- Fastens a fibre-optic cable to the metal tail of its plug. All positions in mm behind the sleeve's front end.
- Tail: knurled, 4.1 across, reaches back to 4.0. Aramid yarn lies over it, 0.1 thick once pressed. A neck in the tail, 0.15 deep and 1.1 long, is centred at 2.0.
- Cable: jacket 3.0 across, starting at 5.0. The 0.9 buffer inside must stay free to slide.
- Assembly: waits on the whole jacket, then slides forward over yarn and knurl and is fastened in one press stroke.
- Boot: stretches over it afterwards; at most 5.0 across as far as 5.0, then 4.0, and the boot's bore narrows from 9.0 on.
- Load: 90 N along the cable.
- Quantity: 1,000,000 a year.

One press stroke has to fasten two diameters, so the sleeve is stepped: a skirt for the yarn and a cuff for the jacket. It must close without cracking, and I turn it from 6061-T4 aluminium in one chucking and tumble it.

Open, the skirt is 5.15 mm outside and 4.5 mm inside, which passes over knurl and yarn. The cuff is 3.9 mm outside, and its 3.2 mm bore slides on the jacket. Crimped, they measure 4.95 and 3.8 mm outside, so the boot still fits.

The die also presses a ring 0.15 mm deep into each. The skirt's ring lies at 2.0 mm, over the tail's neck, and locks the yarn there. The cuff's ring is longer, 2.8 mm, and so shallow that the jacket is held while the buffer stays free. The bore's step is a plain drill cone.

The part in CadQuery (millimetres):

```python
"""Crimp sleeve."""

import cadquery as cq
from math import radians, tan

RETREAT = 2.0
HUB_Z = 6.2
FLANGE_L = 3.2
SPRING_Z = HUB_Z + FLANGE_L
BODY_Z = SPRING_Z + RETREAT
NECK_Z, NECK_L, NECK_DEPTH = 13.4, 1.1, 0.15  # in the knurl; the crimp drives yarn and sleeve into it
SLEEVE_Z, SLEEVE_L, SKIRT_L, CUFF_Z = 22.8, 9.0, 4.4, 5.0
SKIRT_D, SKIRT_BORE, CUFF_D = 4.95, 4.3, 3.8  # as crimped
OPEN_SLEEVE = (5.15, 4.5, 3.9, 3.2)  # skirt and cuff before crimping, outside and bore: it slides over jacket, yarn and knurl
SKIRT_DENT = (BODY_Z + NECK_Z - SLEEVE_Z, NECK_L, NECK_DEPTH)  # what the die presses in: middle, length, depth
CUFF_DENT = (7.2, 2.8, 0.15)  # grips the jacket, and leaves the buffer free to slide
CABLE_D = 3.0


def turned(*outline):
    """A solid of revolution about z, from (diameter, z) corners."""
    return (
        cq.Workplane("XZ")
        .polyline([(d / 2, z) for d, z in outline])
        .close()
        .revolve(360, (0, 0, 0), (0, 1, 0))
    )


def drill_point(d, pilot=0):
    """How far a drill's 118 degree cone runs on, to the pilot hole."""
    return (d - pilot) / 2 / tan(radians(59))


def dent(d, z, length, depth):
    """The corners of a crimp's ring dent in the diameter d."""
    return [(d, z - length / 2), (d - 2 * depth, z - length / 4), (d - 2 * depth, z + length / 4), (d, z + length / 2)]


crimped = True

skirt, skirt_bore, cuff, cuff_bore = (SKIRT_D, SKIRT_BORE, CUFF_D, CABLE_D) if crimped else OPEN_SLEEVE
pressed = dent if crimped else lambda *_: []
sleeve = turned(
    (0, 0), (skirt, 0), *pressed(skirt, *SKIRT_DENT), (skirt, CUFF_Z),
    (cuff, CUFF_Z), *pressed(cuff, *CUFF_DENT), (cuff, SLEEVE_L), (0, SLEEVE_L),
)
bore = turned(
    (0, 0), (skirt_bore, 0), *pressed(skirt_bore, *SKIRT_DENT), (skirt_bore, SKIRT_L),
    (cuff_bore, SKIRT_L + drill_point(skirt_bore, cuff_bore)),
    *pressed(cuff_bore, *CUFF_DENT), (cuff_bore, SLEEVE_L), (0, SLEEVE_L),
)

result = sleeve.cut(bore)
```
